- Removable front of a chiller's machine room. Air enters through it, and the user takes it off to reach the filter: no tools, at most 40 N.
- Datum: bench level, middle of the front face; x right, y back, z up, in mm. It fills z 25 to 354, 310 wide.
- Front wall: flat steel at y 37.5, x ±148, z 33 to 333, with an air opening 220 x 204 about z 162.
- Filter: plugged into that opening, rim 219 x 203, front at y 27. It must not work loose.
- Waist: front face y 35.5, slots 17 wide, z 351.2 to 355.8, at x ±116.
- Side panels: front edges y 24.
- Base: edge at y 26, with a finger notch 144 wide back to y 36.5.
- Air: 520 m³/h. Fingers and falling drops must stay out.
- Wiped with 70% ethanol. 2,000 a year.

The flap must come off by hand, so nothing is screwed. Four posts reach back to the steel wall and hold 6 x 3 mm magnets. Together they should need about 34 N, still to be tested. Two pointed tongues at the top enter the waist's slots and carry the weight. The user hooks fingers behind the lower edge, where the face has a shallow recess.

It is injection moulded in PC-ABS V0 with 3 mm walls. Fifteen louvres face the air opening. Their slats rise inward at 27°, so drops run out again, and the 6 mm gaps stop fingers. The gaps total about 15 x 6 x 300 = 27,000 mm², which gives 0.144 / 0.027 = 5.3 m/s. Each groove narrows toward the inside, so the mould's two halves form the slats without slides.

Three ribs end 0.5 mm in front of the filter's rim and keep it plugged in. The shell is 23.5 mm deep, 0.5 mm short of the side panels.

CAD program (build123d, mm):

```python
"""Front flap."""

from math import radians, tan
from build123d import *

WIDTH = 310
BOTTOM = 25
SHOULDER = 354
CORNER_R = 6
WAIST_X = 141
WAIST_FRONT = 35.5
SKIN_FRONT = 24
SEAM = 0.5
WALL, DRAFT = 3, 1  # of the housing mouldings
FRONT_WALL_Y = 37.5
TONGUE_X = 116
FLAP_TONGUE = 16
LOUVRE_TOP, LOUVRE_PITCH, LOUVRE_GAP, LOUVRES = 259.5, 13.7, 8.5, 15
FLAP_D, FLAP_GROOVE, FLAP_RECESS = SKIN_FRONT - SEAM, 13, 2
MAGNET_D = 6
MAGNET_H = 3
NOTCH_W = 144
CONDENSER_Z = 162
FORE = (0, -1, 0)
AFT = (0, 1, 0)
RIGHT = (1, 0, 0)
STANDING = (Align.CENTER, Align.CENTER, Align.MIN)
CUT = Mode.SUBTRACT


def front(y):
    """Sketches in x and z; faces the front."""
    return Plane.XZ.offset(-y)


def side(x):
    """Sketches in y and z; faces right."""
    return Plane.YZ.offset(x)


def facing(way, points):
    return [Plane(p, x_dir=AFT if way[0] else RIGHT, z_dir=way).location for p in points]


MAGNETS = facing(FORE, [(x, FRONT_WALL_Y, z) for x in (-135, 135) for z in (44, 315)])


def pierce(places, d, depth=10):
    with Locations(*places):
        Cylinder(d / 2, 2 * depth, mode=CUT)


def cones(places, d, height, draft=DRAFT, mode=Mode.ADD):
    """Round bosses or cores of diameter d at their places, growing with the draft along z."""
    with Locations(*places):
        Cone(d / 2, d / 2 + height * tan(radians(draft)), height, align=STANDING, mode=mode)


def trim_outline(low, high, low_r, inset=0):
    with BuildSketch() as outline:
        with Locations((0, (low + high) / 2)):
            Rectangle(WIDTH + 0.4 - 2 * inset, high - low - 2 * inset)
        fillet(outline.vertices().group_by(Axis.Y)[-1], max(CORNER_R - inset, 1))
        fillet(outline.vertices().group_by(Axis.Y)[0], max(low_r - inset, 1))
    return outline.sketch


def louvre_grooves(depth):
    with BuildPart() as grooves:
        with BuildSketch(side(0)):
            with Locations(*[(0, LOUVRE_TOP - k * LOUVRE_PITCH) for k in range(LOUVRES)]):
                Polygon((-1, 0), (-1, -LOUVRE_GAP - 0.5), (depth, -1.8), (depth, -0.8), align=None)
        extrude(amount=WIDTH, both=True)
    return grooves.part


def cover_blank(depth):
    with BuildPart() as blank:
        with BuildSketch(front(depth)):
            add(trim_outline(BOTTOM, SHOULDER, 2.5))
        extrude(amount=depth, taper=DRAFT)
        fillet(blank.faces().sort_by(Axis.Y)[0].edges(), 1.5)
    return blank.part


def louvred_cover(depth, groove, shelf, rib_depth):
    """A shell with its face on y = 0; air passes up between the slats."""
    with BuildPart() as cover:
        add(cover_blank(depth))
        with BuildSketch(front(depth)):
            add(trim_outline(BOTTOM, SHOULDER, 2.5, WALL))
        extrude(amount=depth - WALL, taper=DRAFT, mode=CUT)
        with BuildSketch(side(0)):
            with Locations(*[(0, LOUVRE_TOP - k * LOUVRE_PITCH) for k in range(LOUVRES)]):
                Polygon((2, -LOUVRE_GAP - 1.8), (groove, -4.6), (groove, -1.8), (2, -5), align=None)
        extrude(amount=WIDTH / 2 - 1.5, both=True)
        with BuildSketch(front(WALL)):  # ribs
            with Locations((0, CONDENSER_Z)), GridLocations(100, 0, 3, 1):
                Rectangle(2, 218)
        extrude(amount=WALL - rib_depth, taper=0.6)
        with BuildSketch(front(depth)):  # the shelf reaches the waist
            with Locations((0, SHOULDER - WALL / 2)):
                Rectangle(2 * WAIST_X, WALL)
        extrude(amount=depth - shelf, taper=DRAFT)
    return cover.part


def finger_recess(low, high):
    with BuildSketch() as recess:
        with Locations((0, BOTTOM + (low + high) / 2)):
            Trapezoid(NOTCH_W + 2 * (high - low - 15), high - low, 47)
        fillet(recess.vertices().group_by(Axis.Y)[-1], 8)
    return recess.sketch


def flap_hollows():
    """What the front face lacks: louvres and the finger recess."""
    with BuildPart() as hollows:
        add(louvre_grooves(FLAP_GROOVE))
        with BuildSketch(front(FLAP_RECESS)):
            add(finger_recess(-2, 14))
        extrude(amount=WALL)
    return hollows.part


with BuildPart() as flap:
    add(louvred_cover(FLAP_D, FLAP_GROOVE, WAIST_FRONT - SEAM, 26.5))
    for s in (-1, 1):  # pointed tongues and the shelf's cut corners lead the flap in
        for y, rise, width, height in ((0, 0, FLAP_TONGUE, 2.5), (5, 0, FLAP_TONGUE - 0.4, 2.2), (10, 0.6, 9, 0.8)):
            with BuildSketch(front(WAIST_FRONT - SEAM + y)):
                with Locations((s * TONGUE_X, SHOULDER - WALL / 2 + rise)):
                    Rectangle(width, height)
        loft(ruled=True)
        with Locations(Location((s * WAIST_X, WAIST_FRONT, SHOULDER), (0, 0, 45))):
            Box(4.5, 4.5, 10, mode=CUT)
    with BuildSketch(front(WALL)):  # keeps the wall even behind the recess
        add(finger_recess(1, 16))
    extrude(amount=-FLAP_RECESS + 0.5)
    reach = FRONT_WALL_Y - WALL  # posts of the catch magnets
    cones(MAGNETS, 9, reach + 0.5, 0.6)
    cones([p * Pos(0, 0, reach) * Rot(180, 0, 0) for p in MAGNETS], 4.5, reach, 0.6, CUT)
    pierce(MAGNETS, MAGNET_D + 0.1, MAGNET_H)
    add(flap_hollows(), mode=CUT)

result = flap.part
```
